A three-stage spur drive turns the shaft of a motorised transfer switch. We need its middle reduction: a gear that takes power from the first stage and hands it to the output wheel.

Depths count forward from the back of the drive housing. The driving pinion has 11 teeth of module 1.25, 20 degrees, profile shift +0.3, and spans depth 11.5 to 20; its axis is 32.5 mm from yours. The output wheel has 44 teeth of module 1.5, shift -0.3, spans depth 21 to 31, and is 42 mm away.

Your gear turns on a fixed 6 mm ground axle, on two wrapped bushes 6 x 8 x 6. Thrust faces stand at depths 11.8 and 31.7. A first-stage wheel turns just behind, up to depth 11.5.

At motor stall the gear carries 9.9 N m; normal speed is about 110 rpm, for a second or so at a time. Greased, indoors. Yearly need: 8,000.

The centre distances fix the tooth counts: 2 x 32.5/1.25 - 11 = 41 for the wheel, and 2 x 42/1.5 - 44 = 12 for the pinion.

Twelve teeth at 20 degrees would be undercut at the root. A profile shift of +0.3 just avoids that, since (17 - 12)/17 = 0.29. The wheel has -0.3 to match its own partner, so both centre distances stay standard.

At stall the pinion's teeth carry 9.9/0.009 = 1,100 N, the wheel's 9.9/0.0256 = 390 N. So the pinion is 11.5 long and covers the output wheel's full 10 mm, while the wheel is 8 wide and stops 1 mm short of the output wheel that overlaps it. The whole gear is 19.5 long, with 0.4 end play.

The two tooth forces act in different planes and try to tilt the gear. The 8 mm bore therefore takes a bush at each end.

Wheel and pinion are pressed and sintered as one piece of steel. The die gives both sets of teeth without cutting, and there is no joint between them to slip.

CAD program (FreeCAD, mm):

```python
"""Second gear. z = 0 is the wheel's rear face, at depth 12; z grows forward."""

import math
import FreeCAD as App
import Part
from FreeCAD import Vector

SIDES = (1, -1)
SECOND_STAGE = (1.25, 11, 41)
THIRD_STAGE = (1.5, 12, 44)
PROFILE_SHIFT = 0.3
BACKLASH = 0.1
AXLE = 6
SECOND_Z = 12
OUTPUT_Z = 21
OUTPUT_WIDE = 10
FIRST_END, SECOND_END = OUTPUT_Z - 1, OUTPUT_Z + OUTPUT_WIDE + 0.5
LINER_WALL = 1


def polar(radius, angle):
    return Vector(radius * math.cos(math.radians(angle)), radius * math.sin(math.radians(angle)), 0)


def toothed(module, teeth, shift):
    """Involute teeth of 20 degrees with round roots, two arcs to a flank, one tooth on +x."""
    pressure = math.radians(20)
    pitch = module * teeth / 2
    base, tip, root = pitch * math.cos(pressure), pitch + module * (1 + shift), pitch - module * (1.25 - shift)
    thick = module * (math.pi / 2 + 2 * shift * math.tan(pressure) - BACKLASH / 2)

    def half(radius):
        roll = math.acos(min(base / radius, 1))
        return math.degrees(thick / (2 * pitch) + math.tan(pressure) - pressure - math.tan(roll) + roll)

    neck = root + module / 4
    foot = max(base, neck)
    radii = [foot + (tip - foot) * part for part in (0, 0.12, 0.3, 0.65, 1)]
    edges = []
    for k in range(teeth):
        middle, step = 360 * k / teeth, 360 / teeth
        flanks = []
        for s in SIDES:
            flank = [polar(r, middle + s * half(r)) for r in radii]
            parts = []
            if foot > neck:
                parts.append(Part.LineSegment(polar(neck, middle + s * half(foot)), flank[0]).toShape())
            parts += [Part.Arc(*flank[:3]).toShape(), Part.Arc(*flank[2:]).toShape()]
            flanks.append(parts)
        left, right = flanks
        top = Part.Arc(*(polar(tip, middle + s * half(tip)) for s in (-1, 0, 1))).toShape()
        gap = Part.Arc(*(polar(r, middle + a) for r, a in ((neck, half(foot)), (root, step / 2), (neck, step - half(foot))))).toShape()
        # once round the tooth: up one flank, over the tip, down the other, through the root
        edges += right + [top] + left[::-1] + [gap]
    return Part.Face(Part.Wire(edges))


def pinion_of(stage):
    return toothed(stage[0], stage[1], PROFILE_SHIFT)


def wheel_of(stage):
    return toothed(stage[0], stage[2], -PROFILE_SHIFT)


wheel_stage = SECOND_STAGE
wide = FIRST_END - SECOND_Z
pinion_stage = THIRD_STAGE
long = SECOND_END - SECOND_Z

wheel = wheel_of(wheel_stage).extrude(Vector(0, 0, wide))
pinion = pinion_of(pinion_stage).extrude(Vector(0, 0, long - wide)).translated(Vector(0, 0, wide))
bore = Part.makeCylinder(AXLE / 2 + LINER_WALL, long)

result = wheel.fuse(pinion).removeSplitter().cut(bore)
Part.show(result)
```
